Please design the guide for a spray lance where it passes through a washing chamber's end wall. The lance is a polished 30 mm stainless tube that slides 200 mm at 100 mm/s, in hot alkaline spray on the chamber side. Side load from its weight and hoses is at most 100 N.

Measure from the guide's seat, outward from the chamber. The seat is a rubber gasket with a 36 mm bore on a steel pad, which has four M6 threads on a 68 mm circle. The guide must also house a 30 × 40 × 7 mm wiper seal at its wet end. A 40 mm fitting on the lance comes to within 83 mm of the seat at full stroke. Screw heads sit on 12 mm washers. Each machine has two lances, and we build two machines a year.

The lance slides wet and without grease, so the bush is acetal, turned from bar. Its running bore is 30.5 mm: 0.25 mm a side leaves room for heat and swelling, and the wiper does the sealing. The 47 mm guide length spreads 100 N over 30 × 47 mm, under 0.1 MPa.

The wiper's pocket, 40 mm across and 7 mm deep, opens toward the seat. The gasket's 36 mm bore overlaps it, so the seal is shut in without a retaining ring, and comes out with the bush.

An 85 mm flange, 12 mm thick, has four 6.6 mm holes on the 68 mm circle. The body behind it is 50 mm across, which leaves 3 mm beside the washers. At 55 mm overall the bush stays 28 mm short of the fitting at full stroke. Small chamfers lead in the seal and the lance.

CAD program (build123d, mm):

```python
"""Lance bush."""

import math
from build123d import *

X = (1, 0, 0)
Z = (0, 0, 1)


def at(x=0, y=0, z=0, up=Z, along=None):
    """A place: the piece's z points along `up` and its x along `along`; left out, x is level and y points upward."""
    return Plane((x, y, z), along or ((-up[1], up[0], 0) if up[0] or up[1] else X), up).location


def polar(radius, angle, about=(0, 0)):
    return (about[0] + radius * math.cos(math.radians(angle)), about[1] + radius * math.sin(math.radians(angle)))


def bolt_circle(pcd, d, about=(0, 0), count=4, start=45):
    return [(*polar(pcd / 2, start + 360 * k / count, about), d) for k in range(count)]


BUSH_HOLES = bolt_circle(68, 6.6)
BUSH_FLANGE = 12
WIPER_D = 40
SEAL_W = 7
LANCE_BUSH = [(WIPER_D + 1, 0), (85, 0), (85, BUSH_FLANGE), (50, BUSH_FLANGE), (50, 54), (48, 55), (32.5, 55), (30.5, 54), (30.5, SEAL_W),
              (WIPER_D, SEAL_W), (WIPER_D, 0.5)]


def drilled(blank, holes=(), windows=(), blind=()):
    """Holes (point, direction, diameter, depth) and windows (point, direction, width, height, depth), each centred on its point.
    Blind holes begin at their point and end in the drill's cone."""
    if not (holes or windows or blind):
        return blank
    with BuildPart() as part:
        add(blank)
        for size in sorted({hole[2:] for hole in holes}):
            with Locations(*[at(*hole[0], hole[1]) for hole in holes if hole[2:] == size]):
                Cylinder(size[0] / 2, size[1], mode=Mode.SUBTRACT)
        for size in sorted({window[2:] for window in windows}):
            with Locations(*[at(*window[0], window[1]) for window in windows if window[2:] == size]):
                Box(*size, mode=Mode.SUBTRACT)
        for point, way, d, depth in blind:
            with Locations(at(*point, way)):
                add(turned([(0, 0), (d, 0), (d, depth), (0, depth + 0.3 * d)]), mode=Mode.SUBTRACT)
    return part.part


def turned(profile, holes=(), blind=()):
    """A profile of (diameter, z) revolved about z."""
    with BuildPart() as part:
        with BuildSketch(Plane.XZ):
            Polygon(*[(d / 2, z) for d, z in profile], align=None)
        revolve(axis=Axis.Z)
    return drilled(part.part, holes, blind=blind)


profile = LANCE_BUSH
holes = [((x, y, 0), Z, d, 3 * BUSH_FLANGE) for x, y, d in BUSH_HOLES]
blind = ()

with BuildPart() as part:
    with BuildSketch(Plane.XZ):
        Polygon(*[(d / 2, z) for d, z in profile], align=None)
    revolve(axis=Axis.Z)

result = drilled(part.part, holes, blind=blind)
```
